We need a cross wall for a field rover's sheet-metal body. Two go in each, back to back around the battery, and we build two rovers a year, so four walls.

Measure from the suspension axis at mid-width. The wall's battery-side face is 62 mm from the axis, and the wall itself must stay behind that line. The deck's underside is 99 mm above the axis and the floor 136 below. At each side a channel offers a flange 165 to 193 mm out, from 128 below to 92 above. It brings 51 N m into the plane of your wall.

A bearing housing, 36 mm across, drops through the deck 100 mm from the axis. Its four M4 screws, at 22.5 mm fore and aft of its centre and 13 to each side, need threads underneath. The housing is at the rear wall only; at the front one, four M4 deck screws take the same places. At both walls two more M4 deck screws come down 130 mm from the axis and 110 to each side. Two screw tips rise 1 mm through the floor, 80 mm from the axis and 60 to each side. Cable looms pass left and right of the middle.

The wall is a flat web with a flange at top and bottom, both turned away from the battery. In 2 mm 5052 it can be laser-cut and bent to a 2 mm inside radius, with no tooling for four pieces a year.

The top flange is 84 mm deep, because it must surround the bearing housing with a 37 mm hole and hold clinch nuts for its four screws and for the two further deck screws, six in all. The lower flange needs only 26 mm for a row of rivets, plus two 5.5 mm holes over the screw tips.

The web widens to 372 mm to lie on the side channels. Three rivets a side, the outer two 174 mm apart, take the moment as 51 / 0.174 = 293 N each. Two windows of 120 x 110 mm pass the looms. Their 15 mm corners avoid sharp notches, and a 50 mm post stays between them, with a hole for a cable clip.

CAD program (OpenSCAD, mm):

```openscad
// Bulkhead. In place ahead of the rocker axis; the rear one is the same, turned round.

$fn = 96;
eps = 0.01;

CLEAR_4 = 4.5;
CLEAR_5 = 5.5;
CLINCH_HOLE = 5.4;
BELLY = -138;
DECK = 102;
BODY_W = 390;
SHEET = 2;
DECK_T = 3;
HALF_W = BODY_W / 2;
WALL_TOP = DECK - DECK_T;
BULKHEAD_X = 62;
BULKHEAD_TOP = 84;
BULKHEAD_FOOT = 26;
BULKHEAD_SPAN = 340;
WINDOW_Y = 85;
WINDOW_Z = 15;
WINDOW_W = 120;
WINDOW_H = 110;
WINDOW_R = 15;
BACKING_T = 3;
BACKING_FROM = -128;
BACKING_TO = 92;
BODY_RIVET_HOLE = 4.1;
EAR_Y = 174;
EAR_ROWS = [-105, -18, 69];
FOOT_ROW = [-120, 0, 120];
BAR_X = -100;
POST_D = 36;
POST_SCREWS = [for (x = [-22.5, 22.5], y = [-13, 13]) [x, y]];
BELLY_EAR_Y = 60;
P_CLIP_TAB = 13;
P_CLIP_Z = -18;
BULKHEAD_PAIR = [for (s = [-1, 1]) [BULKHEAD_X + BULKHEAD_TOP - 16, s * 110]];
BULKHEAD_NUTS = concat([for (p = POST_SCREWS) [p[0] - BAR_X, p[1]]], BULKHEAD_PAIR);
FOOT_X = BULKHEAD_X + BULKHEAD_FOOT - 8;

PIVOT_FACE = HALF_W - SHEET - BACKING_T;

top = WALL_TOP;
bottom = BELLY + SHEET;

function arc(c, r, from, to, steps = 24) =
    [for (i = [0 : steps]) let (a = from + (to - from) * i / steps) c + r * [cos(a), sin(a)]];

// Section of the bent sheet, x and z, with an inside radius of SHEET.
module section() {
    upper = [BULKHEAD_X + 2 * SHEET, top - 2 * SHEET];
    lower = [BULKHEAD_X + 2 * SHEET, bottom + 2 * SHEET];
    polygon(concat(
        [[BULKHEAD_X + BULKHEAD_TOP, top]],
        arc(upper, 2 * SHEET, 90, 180),
        arc(lower, 2 * SHEET, 180, 270),
        [[BULKHEAD_X + BULKHEAD_FOOT, bottom], [BULKHEAD_X + BULKHEAD_FOOT, bottom + SHEET]],
        arc(lower, SHEET, 270, 180),
        arc(upper, SHEET, 180, 90),
        [[BULKHEAD_X + BULKHEAD_TOP, top - SHEET]]
    ));
}

module rounded_rectangle(w, h, r) {
    offset(r = r) square([w - 2 * r, h - 2 * r], center = true);
}

// Extrudes a y, z outline along x.
module upright(x, t) {
    translate([x, 0, 0]) rotate([90, 0, 90]) linear_extrude(t) children();
}

module holes(points, z, d) {
    for (p = points)
        translate([p[0], p[1], z]) cylinder(d = d, h = 4 * SHEET, center = true);
}

module bulkhead() {
    difference() {
        union() {
            rotate([90, 0, 0]) linear_extrude(BULKHEAD_SPAN, center = true) section();
            upright(BULKHEAD_X, SHEET)
                translate([0, (BACKING_FROM + BACKING_TO) / 2])
                    rounded_rectangle(2 * PIVOT_FACE - 8, BACKING_TO - BACKING_FROM, 3);
        }
        upright(BULKHEAD_X - eps, SHEET + 2 * eps) {
            for (s = [-1, 1]) {
                translate([s * WINDOW_Y, WINDOW_Z]) rounded_rectangle(WINDOW_W, WINDOW_H, WINDOW_R);
                for (z = EAR_ROWS)
                    translate([s * EAR_Y, z]) circle(d = BODY_RIVET_HOLE);
            }
            translate([0, P_CLIP_Z + P_CLIP_TAB]) circle(d = CLEAR_4);
        }
        holes(BULKHEAD_NUTS, top, CLINCH_HOLE);
        holes([[-BAR_X, 0]], top, POST_D + 1);
        holes([for (y = FOOT_ROW) [FOOT_X, y]], bottom, BODY_RIVET_HOLE);
        holes([for (s = [-1, 1]) [FOOT_X, s * BELLY_EAR_Y]], bottom, CLEAR_5);
    }
}

bulkhead();
```
